- A suction-cup holder with an M14 body slides in a crossbar's slot. This part bridges the slot under the holder's rear nut and sets the outer end of the travel.
- Datum: the crossbar's rear face, on the holder's axis.
- Slot: 14.2 mm wide through a 2 mm web, with a square outer end whose corners have a 1 mm radius. Travel must stop with the axis 12 mm from that end. A front nut covers the slot on the far side.
- Rear nut: 17 mm across flats, bearing face 16.4 mm, 4 mm thick, tightened to 5 N m. This part must not turn with it.
- The holder ends 11.5 mm behind the datum.
- At the innermost setting, a spine's side wall stands 11 mm from the axis; its edge next to the crossbar is rounded to 4 mm.
- 4,000 a year.

On its own the rear nut would rest on only 1.1 mm of metal at each side of the slot. A flange 22 mm wide and 2 mm thick raises that to 3.9 mm.

A lug on its front lies in the slot. It is 13.9 mm wide, so it slides but cannot turn with the nut, and 1.7 mm high, so it stays 0.3 mm short of the front nut and the clamp force goes into the web. It ends 12 mm from the axis, where it meets the end of the slot and stops the travel. Its corners match the slot's 1 mm radius.

The inner end is round, 11 mm in radius, and passes the spine's rounded edge at the innermost setting.

The outline and the 14.3 mm bore are laser cut in 6061-T6 plate, which is then milled down round the lug, tumbled and anodised.

CAD program (OpenSCAD, mm):

```openscad
// Bracket. Bridges the slot under the holder's nut. Its lug lies in the slot, which keeps it from turning.

$fn = 96;
eps = 0.01;

cup_max = 103;
slot_width = 14.2;
slot_end = 115;
slot_corner = 1;  // left by the cutter
bracket_width = 22;
bracket_thick = 2;
bracket_tail = 14;
bracket_bore = 14.3;
bracket_corner = 1.5;
lug_width = slot_width - 0.3;
lug_height = 1.7;
lug_to = slot_end - cup_max;
lug_from = 8;

module flange() {
    hull() {
        circle(d = bracket_width);
        for (side = [-1, 1])
            translate([side * (bracket_width / 2 - bracket_corner), bracket_tail - bracket_corner])
                circle(bracket_corner);
    }
}

module lug() {
    offset(r = slot_corner) offset(delta = -slot_corner)
        translate([-lug_width / 2, lug_from])
            square([lug_width, lug_to - lug_from]);
}

difference() {
    union() {
        translate([0, 0, -bracket_thick])
            linear_extrude(bracket_thick) flange();
        translate([0, 0, -eps])
            linear_extrude(lug_height + eps) lug();
    }
    translate([0, 0, -bracket_thick - eps])
        cylinder(d = bracket_bore, h = bracket_thick + lug_height + 2 * eps);
}
```
